A round lid closes the lamp housing on top of a robot's shoulder. Design the seal under its edge.

- Datum: the lid's axis and the ledge that it sits over.
- The ledge is flat, from 94 to 100 mm in diameter. Outside it stands a wall of 100 mm.
- The lid's flat rim runs from 95.8 to 99.4 mm and, when closed, stands 1 mm above the ledge. On one side the lid's edge is cut off straight, 48.9 mm from the axis.
- Two small screws in plastic bosses near the middle pull the lid down, so the closing force is low.
- Protection IP54, indoors, 5 to 40 °C. The lid is seldom opened.

The yearly need is 300.

Two screws near the middle have to close the whole edge, so a firm rubber ring would lift the lid's rim between them. Closed-cell foam gives way instead. It is 1.5 mm thick and loses a third of that in the 1 mm gap.

The ring measures 99.4 mm outside, like the lid, which leaves 0.3 mm to the wall so that it drops in without rucking. Its bore is 93 mm. The foam therefore covers the lid's whole rim, and also the straight side, where only about 1 mm of rim is left to press on it. The bore overhangs the ledge by 0.5 mm.

A plain ring needs no tool: it is laser cut from self-adhesive sheet and stuck to the ledge, where it stays when the lid is lifted.

CAD program (build123d, mm):

```python
"""Lid gasket."""

import math
from build123d import *

COVER_PLAY = 0.3
FOAM = 1.5
LID_D = 100
LID_LEDGE = 3


def broken(points, edge):
    """An outline with its square outside corners chamfered."""
    corners = [Vector(p) for p in points]
    sense = sum(a.cross(b).Z for a, b in zip(corners, corners[1:] + corners[:1]))
    out = []
    for a, b, c in zip(corners[-1:] + corners, corners, corners[1:] + corners[:1]):
        u, v = (b - a).normalized(), (c - b).normalized()
        size = min(edge, 0.34 * (b - a).length, 0.34 * (c - b).length)
        out += [b - u * size, b + v * size] if size > 0.15 and b.X > 0 and u.cross(v).Z * math.copysign(1, sense) > 0.99 else [b]
    return [(p.X, p.Y) for p in out]


def spin(points, mode=Mode.ADD, on=Location(), edge=0):
    """Revolves an outline of (diameter, z) about the z of a place."""
    plane = Plane(on)
    outline = broken([(d / 2, z) for d, z in points], edge)
    with BuildSketch(Plane(plane.origin, x_dir=plane.x_dir, z_dir=-plane.y_dir)) as section:
        Polygon(*outline, align=None)
    revolve(section.sketch, Axis(plane.origin, plane.z_dir), mode=mode)
    return outline


def band(bore, od, z0, z1):
    return (bore, z0), (od, z0), (od, z1), (bore, z1)


with BuildPart() as gasket:
    spin(band(LID_D - 2 * LID_LEDGE - 1, LID_D - 2 * COVER_PLAY, 0, FOAM))

result = gasket.part
```
